The fixed wing stub on the port side of our survey drone is open from below, so that tubes and wiring can be laid in it. Design the piece that closes it for good.

Datum: x to port from the centreline, y aft of the wing's leading edge, z up from the ground. At z 135 the opening spans x 108 to 266 and y 24 to 216. Its front, rear and inboard sides close in by 2° going up, to a ceiling at z 160; its outboard end is the upright rim of a plastic rib. The underside must continue the wing's lower surface, between about z 143 and 155.

A 12 mm tube crosses at y 200, z 158.5, and a 14 mm tube at y 75, z 167. Wires lie between y 90 and 182, and leave downward at x 244 to 266, y 102 to 160. Air pushes or pulls with about 12 N. Every gram counts. We need 400 a year.

The load is small and spread over the whole piece, so stiffness for little mass decides. I mould it in foam, like the wing around it, and glue it in.

It fills the opening with 0.2 mm to spare for glue at the front, rear and inboard sides. These have the same 2° slope, so it wedges home, and they leave the mould freely. The outboard end meets the rib at x 266 at its lowest point, and leans inboard by the same 2° going up: upright, and up to about 15 mm high, it would drag on the mould. The lean leaves a gap of at most 0.5 mm at the top, and 0.3 mm at the front of the seam below, which glue fills. The top is flat at z 160, just under the 14 mm tube. The 12 mm tube hangs lower, to z 152.5, so a round-bottomed groove open to the top takes it and still leaves at least 6 mm of foam beneath. The groove starts at x 108, clear of the sloping inboard side: from x 109 it would leave a film of foam up to 0.2 mm thick in the tube's way.

Left solid, the panel would be up to about 17 mm thick. Between y 90 and 182 I hollow it from above to a 6 mm skin, which saves foam and gives the wires room. A notch through the outboard edge, 58 mm long, lets the leads out.

Hollow and notch open upward by 2° too, since upright walls, up to about 9 mm deep in the hollow, would drag on the mould. The hollow keeps the wires' full width at its floor, and is up to 0.4 mm wider at the front and rear of its rim. Its inboard wall slopes away from the panel's side going down, so the foam between them is thinnest at the top, at 3 mm.

CAD program (CadQuery, mm):

```python
"""Port stub panel."""

import math
import cadquery as cq

GLUE = 0.1
EDGE = 3  # the thinnest trailing edge that foam fills
ROOT = (0, 165, 305, 141, 36, 12)
STUB_END = 266
STUB = [(-2, -46, 154, 346, 138, 54, 10), (55, -38, 156, 340, 138, 52, 10), (78, -16, 161, 323, 140, 46, 11), (100, -6, 164, 312, 140, 41, 12), (130, -3, 165, 308, 141, 39, 12), (STUB_END, *ROOT)]
REAR_SPAR = (200, 158.5, 10, 180, 500)
STUB_X = 108
STUB_Y = (24, 216)
STUB_FLOOR = 135
STUB_CELLS = ((32, 60), (90, 182))
FOAM_DRAFT = 2
DROP_X, DROP_Y = 258, (102, 160)
END_FOOT = 145  # the outboard end's lowest point, where it meets the rib
PANEL_Z, SKIN = 160, 6


def oblong(u, v, radius=0):
    sketch = cq.Sketch().polygon([(u[0], v[0]), (u[1], v[0]), (u[1], v[1]), (u[0], v[1]), (u[0], v[0])])
    return sketch.vertices().fillet(radius) if radius else sketch


def drafted(x, y, span, draft, radius=0):
    """A block on the oblong at span[0], narrower by the draft at span[1]."""
    height = span[1] - span[0]
    inset = abs(height) * math.tan(math.radians(draft))
    start = oblong(x, y, radius)
    end = oblong((x[0] + inset, x[1] - inset), (y[0] + inset, y[1] - inset), radius - inset if radius else 0)
    return (
        cq.Workplane("XY", origin=(0, 0, span[0]))
        .placeSketch(start, end.moved(cq.Location(cq.Vector(0, 0, height))))
        .loft()
    )


def between(rows, count):
    """Rows at even steps, on curves that pass through the given ones and never overshoot them."""
    steps = [math.hypot(b[0] - a[0], max(abs(v - u) for u, v in zip(a[1:], b[1:]))) for a, b in zip(rows, rows[1:])]
    rates = [[(v - u) / h for u, v in zip(a, b)] for a, b, h in zip(rows, rows[1:], steps)]
    slopes = [rates[0], *([2 * p * q / (p + q) if p * q > 0 else 0 for p, q in zip(a, b)] for a, b in zip(rates, rates[1:])), rates[-1]]
    out = []
    for i in range(count):
        s, k = i * sum(steps) / (count - 1), 0
        while k < len(steps) - 1 and s > steps[k]:
            s, k = s - steps[k], k + 1
        t, h = s / steps[k], steps[k]
        out.append([(1 + 2 * t) * (1 - t) ** 2 * a + t * (1 - t) ** 2 * h * p + t * t * (3 - 2 * t) * b + t * t * (t - 1) * h * q
                    for a, b, p, q in zip(rows[k], rows[k + 1], slopes[k], slopes[k + 1])])
    return out


def foil_point(row, s, face, edge=EDGE):
    """On a NACA four-digit section, s of the chord back; face: 1 above, -1 below, 0 the mean line."""
    x, y0, z0, y1, z1, thick, camber = row
    mean = (0.8 * s - s * s) / 0.16 if s < 0.4 else (0.2 + 0.8 * s - s * s) / 0.36
    half = 5 * thick * (0.2969 * math.sqrt(s) - 0.126 * s - 0.3516 * s ** 2 + 0.2843 * s ** 3 - 0.1036 * s ** 4) + edge / 2 * s
    return cq.Vector(x, y0 + s * (y1 - y0), z0 + s * (z1 - z0) + camber * mean + face * half)


def foil(row, edge=EDGE, count=10):
    points = [foil_point(row, (k / count) ** 2, 1 if k < 0 else -1, edge) for k in range(-count, count + 1)]
    return cq.Wire.assembleEdges([
        cq.Edge.makeSpline(points, parameters=list(range(len(points)))),
        cq.Edge.makeLine(points[-1], points[0]),
    ])


stub_skin = cq.Workplane(obj=cq.Solid.makeLoft([foil(row) for row in between(STUB, 18)]))

gap = 2 * GLUE
stub_plan = oblong((STUB_X + gap, STUB_END + 10), (STUB_Y[0] + gap, STUB_Y[1] - gap), 3)
stub_recess = (
    cq.Workplane("XY", origin=(0, 0, STUB_FLOOR))
    .placeSketch(stub_plan)
    .extrude(PANEL_Z - STUB_FLOOR, taper=FOAM_DRAFT)
)
outside = stub_skin.intersect(stub_recess)

# Hollow, notch and outboard end have the foam's draft, and open upward.
over_skin = stub_skin.translate((1, 0, SKIN))
front, back = STUB_CELLS[1]
hollow = drafted(
    (STUB_X + 4, STUB_END + 10), (front - 0.4, back + 0.4), (PANEL_Z + 1, STUB_FLOOR), FOAM_DRAFT, 5
).intersect(over_skin)  # the wires' full width at its floor
notch = drafted((DROP_X - 14, STUB_END + 1), DROP_Y, (END_FOOT, PANEL_Z + 1), -FOAM_DRAFT)
end = drafted((STUB_END, STUB_END + 10), STUB_Y, (END_FOOT, PANEL_Z + 1), -FOAM_DRAFT)

# Round on the spar, open to one face.
y, z, d = REAR_SPAR[:3]
width = d + 2 + GLUE
groove = (
    cq.Workplane("YZ", origin=(STUB_X, y, z + 15))
    .slot2D(30 + width, width, 90)
    .extrude(STUB_END + 9 - STUB_X)
)

result = outside.cut(hollow).cut(groove).cut(notch).cut(end)
```
